Design the pinion that takes the waist motor's torque to the centre gear. Measure from the motor's flange face, along its shaft.

The shaft is 22 mm in diameter and ends at 55 mm, with a 28 mm shoulder at 6.5 mm. Its key is 6 mm wide, stands 13.5 mm from the axis, and there is an M6 thread in the shaft's end. The centre gear has 83 teeth, module 2, 20° pressure angle. Its teeth lie from 35 to 55 mm, at a centre distance of 104 mm. The pinion runs in a greased well, 52 mm in diameter and 65 mm deep.

Torque is 9.55 Nm continuous and 21 Nm at peak, in both directions, at up to 3,000 rpm. Play should be small. We can hob teeth but not grind them after hardening. 400 a year.

The centre distance gives the tooth count: 2 × 104 / 2 − 83 = 21. The tip diameter is then 46 mm, which leaves 3 mm all round in the well.

Since the teeth can't be ground after hardening, I use 42CrMo4 bar that is already quenched and tempered, and finish-hob it. Nothing distorts the flanks afterwards. At 21 Nm the tooth force is 21 / 0.021 = 1,000 N. Over 20 mm of face that bends the teeth at 1,000 / (20 × 2 × 0.33) = 76 MPa. Each tooth is thinned by 0.04 mm for play.

The teeth run from 33 to 55.5 mm and so cover the gear's whole face. A 34 mm hub reaches back to the shaft's shoulder. The far end stands 0.5 mm past the shaft, so a washer under the end screw clamps the pinion and not the shaft. The bore is ground, and the keyway is broached.

CAD program (FreeCAD, mm):

```python
"""J1 pinion."""

import math
import FreeCAD as App
import Part
from FreeCAD import Vector

LEAD_IN = 0.5
SERVO_PILOT = 6  # height
SERVO_SHAFT = (22, 55)  # diameter, length
SERVO_KEY = (6, 13.5)  # width, how far it stands from the axis
SHOULDER = 0.5  # a motor's shaft shoulder stands this far above its pilot
KEYWAY = 0.3
GEAR_MODULE = 2
PINION_TEETH = 21
BACKLASH = 0.04
PINION_FACE = (33, SERVO_SHAFT[1] + 0.5)  # along the motor's shaft


def polar(radius, angle):
    return radius * math.cos(math.radians(angle)), radius * math.sin(math.radians(angle))


def turn(points):
    """Revolves a (radius, z) outline about z."""
    outline = Part.makePolygon([Vector(r, 0, z) for r, z in points + points[:1]])
    return Part.Face(outline).revolve(Vector(0, 0, 0), Vector(0, 0, 1), 360)


def flank(radius, teeth, module, backlash):
    """Half the angle that an involute tooth of 20 degrees takes at that radius."""
    pitch, pressure = module * teeth / 2, math.radians(20)
    roll = math.acos(min(pitch * math.cos(pressure) / radius, 1))
    return math.degrees((math.pi * module - 2 * backlash) / (4 * pitch) + math.tan(pressure) - pressure - math.tan(roll) + roll)


def tooth_gaps(teeth, start, end):
    """The gaps of a spur gear with a tooth on +x."""
    pitch, step = GEAR_MODULE * teeth / 2, 180 / teeth
    root, base = pitch - 1.25 * GEAR_MODULE, pitch * math.cos(math.radians(20))
    low, high = max(root, base), pitch + GEAR_MODULE + 0.3
    side = [polar(r, step - flank(r, teeth, GEAR_MODULE, BACKLASH)) for r in (low, (2 * low + high) / 3, high)]
    foot = polar(root, step - flank(low, teeth, GEAR_MODULE, BACKLASH))
    f1, a1, b1, c1 = [Vector(x, -y, start) for x, y in [foot] + side]
    f2, a2, b2, c2 = [Vector(x, y, start) for x, y in [foot] + side]
    edges = [Part.Arc(a1, b1, c1).toShape(),
             Part.makeLine(c1, c2),
             Part.Arc(c2, b2, a2).toShape()]
    if base > root:
        edges += [Part.makeLine(a2, f2), Part.makeLine(f2, f1), Part.makeLine(f1, a1)]
    else:
        edges.append(Part.makeLine(a2, a1))
    gap = Part.Face(Part.Wire(edges)).extrude(Vector(0, 0, end - start))
    return [gap.rotated(Vector(0, 0, 0), Vector(0, 0, 1), step * (2 * k + 1)) for k in range(teeth)]


bottom = SERVO_PILOT + SHOULDER
shoulder, top = PINION_FACE
hub = 34 / 2
tip = GEAR_MODULE * (PINION_TEETH + 2) / 2
bore = SERVO_SHAFT[0] / 2

# The seam of the blank lies on -x, in a tooth gap
pinion = turn([
    (0, bottom),
    (hub - LEAD_IN, bottom),
    (hub, bottom + LEAD_IN),
    (hub, shoulder),
    (tip - LEAD_IN, shoulder),
    (tip, shoulder + LEAD_IN),
    (tip, top - LEAD_IN),
    (tip - LEAD_IN, top),
    (0, top),
]).rotated(Vector(0, 0, 0), Vector(0, 0, 1), 180)

# Shaft bore, chamfered at both ends
pinion = pinion.cut(turn([
    (0, bottom),
    (bore + LEAD_IN, bottom),
    (bore, bottom + LEAD_IN),
    (bore, top - LEAD_IN),
    (bore + LEAD_IN, top),
    (0, top),
]))

pinion = pinion.cut(tooth_gaps(PINION_TEETH, *PINION_FACE))

width, reach = SERVO_KEY
keyway = Part.makeBox(reach + KEYWAY, width, top, Vector(0, -width / 2, 0))
pinion = pinion.cut(keyway)

result = pinion.removeSplitter()
Part.show(result)
```
